Four of these hold an equipment deck above the base plate of a wheeled robot, and the robot's upper frame stands on the deck over them. With four in each of 150 robots, 600 are needed a year.

- Datum: the base plate's top face. The deck's underside lies 200 mm above it, and must be parallel to it.
- The four stand at the corners of a rectangle 180 mm wide and 370 mm long.
- Plate and deck have 9 mm holes on each axis. An M8 screw enters 20 mm from below, and another 20 mm from above.
- Worst load: a 100 N sideways push 1,340 mm above the plate, shared by all four. Each takes about 370 N of push or pull and 25 N of shear.
- Cables and a sliding battery pass by: keep within 20 mm of the axis.
- Dry, indoors.

Bright aluminium bar, 25 mm across, needs no work on its outside. It is sawn, faced to 200 mm and tapped at both ends. Facing settles the deck's level, since all four lengths come from the same stop.

Strength does not set the diameter. With both ends clamped, 25 N of shear bends the post with 25 x 100 = 2,500 N mm, and a section modulus of 1,534 mm³ makes that 1.6 MPa. Inside its chamfer the face leaves a ring 7.5 mm wide round each 9 mm hole for plate and deck to sit on, and stays well within the 20 mm radius.

The M8 threads are 24 mm deep, so a screw that enters 20 mm clamps before it runs out of thread. Twenty millimetres is 2.5 diameters, ample in aluminium. The drill goes about 4 mm deeper for the tap's lead. Both ends have a 0.5 mm chamfer.

CAD program (FreeCAD, mm):

```python
"""Post."""

import FreeCAD as App
import Part
from FreeCAD import Vector

PLATE_Z = 70
PLATE_T = 5
DECK_Z = 275
FLOOR = PLATE_Z + PLATE_T
POST_D = 25
POST_TAP = 24
CORE = {3: 2.5, 4: 3.3, 5: 4.2, 6: 5.0, 8: 6.8}
PITCH = {3: 0.5, 4: 0.7, 5: 0.8, 6: 1.0, 8: 1.25}


def tapped(d, depth, place):
    """A blind thread at the given place, drilled three pitches deeper."""
    drilled = depth + 3 * PITCH[d]
    thread = Part.makeCylinder(d / 2, 2 * depth, place - Vector(0, 0, depth))
    core = Part.makeCylinder(CORE[d] / 2, 2 * drilled, place - Vector(0, 0, drilled))
    return thread.fuse(core)


post = Part.makeCylinder(POST_D / 2, DECK_Z - FLOOR)
post = post.makeChamfer(0.5, [e for e in post.Edges if isinstance(e.Curve, Part.Circle)])
for place in (Vector(0, 0, 0), Vector(0, 0, DECK_Z - FLOOR)):
    post = post.cut(tapped(8, POST_TAP, place))

result = post.removeSplitter()
Part.show(result)
```
